This part carries the power distribution board in a drone's body. Take the board's centre as datum.

The board is 76 across and 64 fore and aft, with four M3 holes at 60 × 52. It stands on 10 mm hexagonal spacers, 5.5 across flats, screwed from below; the screw heads are 5.7 across and 1.65 high. Two flat ledges in the body, 72 long fore and aft, support the part. Their inner edges lie 35 to either side of the centre, and the body's walls are about 56 out.

Board and stiff leads weigh some 150 g and see 3 g. The board is live at up to 25 V and warms up; cooling air passes underneath. We build 100 aircraft a year with one each.

A flat plate between two ledges does the job, and at this load, about 4.4 N, 2 mm of phenolic laminate is stiff enough. It also insulates, so a loose strand from a lead can't short through the tray. A CNC router with a 2 mm cutter makes the outline and all holes in one go, without special tooling. A laser won't do: it chars phenolic, which gives off harmful fumes and leaves edges that can conduct.

I make it 84 × 72 mm. That puts 7 mm on each ledge, or about 1,000 mm² for glue in all. The screw heads reach 32.9 mm from the centre, so they clear the ledges by 2 mm.

A 46 × 52 mm window opens the board's underside to the cooling air and takes out about 40% of the plate. It leaves 6.6 mm of material beside each 3.4 mm screw hole. Outer corners are rounded at 3 mm and the window's at 6 mm.

The model, in OpenSCAD:

```openscad
// Power tray. x: right, y: forward, z: up from its underside; the board's centre lies above (0, BOARD_Y).

$fn = 96;

CLEAR_M3 = 3.4;
FRAME_T = 2;
LOW_RAIL = 35;
POWER_TRAY = [-2, 70];
BOARD_Y = 34;
BOARD_HOLES = [60, 52];

module rounded_rectangle(size, r) {
    offset(r = r)
        square([size[0] - 2 * r, size[1] - 2 * r], center = true);
}

module tray() {
    linear_extrude(height = FRAME_T)
        difference() {
            translate([0, (POWER_TRAY[0] + POWER_TRAY[1]) / 2])
                rounded_rectangle([2 * LOW_RAIL + 14, POWER_TRAY[1] - POWER_TRAY[0]], 3);
            translate([0, BOARD_Y]) {
                rounded_rectangle([46, 52], 6);
                for (x = [-1, 1], y = [-1, 1])
                    translate([x * BOARD_HOLES[0] / 2, y * BOARD_HOLES[1] / 2])
                        circle(d = CLEAR_M3);
            }
        }
}

tray();
```
